This plate takes 270 W from a processor lid, 72 x 51 mm, and passes it to five flat heat pipes soldered on its back. The pipes are 7.7 mm wide at 8 mm pitch, centred on the plate and parallel to its long side, but the outer two turn outwards beyond the middle 20 mm. It is soldered into a cast aluminium seat, 76.8 x 55.8 mm with 2.4 mm corners and 1.1 mm deep, whose floor is open over the 40 mm where the pipes lie. A copper bridge, 0.91 mm thick, is soldered across the backs of the pipes; it covers 41 mm across them and the middle 26.6 mm of their length. The lid presses with 1,000 N. After soldering the contact face must be flat within 0.08 mm, and the casting must stay clear of lid and cutter. 20,000 are needed a year.

Copper, because heat from the middle of the lid's long edges has to travel about 6 mm sideways to reach the outer pipes, and heat from its corners about 14 mm to reach any pipe. Straight through, 1.9 mm of copper costs only 270 × 0.0019 / (390 × 0.00367) = 0.4 K.

At 76 x 55 mm the plate overlaps the lid by 2 mm on every side and leaves 0.4 mm round it in the seat for scatter and solder. The corners have a 2 mm radius to follow the seat.

Soldering can warp the joint, so the face is finished afterwards. The blank is punched from thicker strip, soldered in, skimmed to 1.9 and then nickel plated. It ends 0.8 mm proud of the casting, which the cutter therefore never touches.

Alone, the plate would bow about 0.14 mm over the open 40 mm. The pipes run along the plate and by themselves hardly stiffen it across that opening. It relies on the bridge soldered over them, which makes a sandwich of plate, pipes and bridge.

CAD program (CadQuery, mm):

```python
"""Contact plate."""

import cadquery as cq

PLATE_L = 76
PLATE_W = 55
PLATE_T = 1.9
PLATE_R = 2

result = (
    cq.Workplane("XY")
    .box(PLATE_L, PLATE_W, PLATE_T, centered=(True, True, False))
    .edges("|Z")
    .fillet(PLATE_R)
)
```
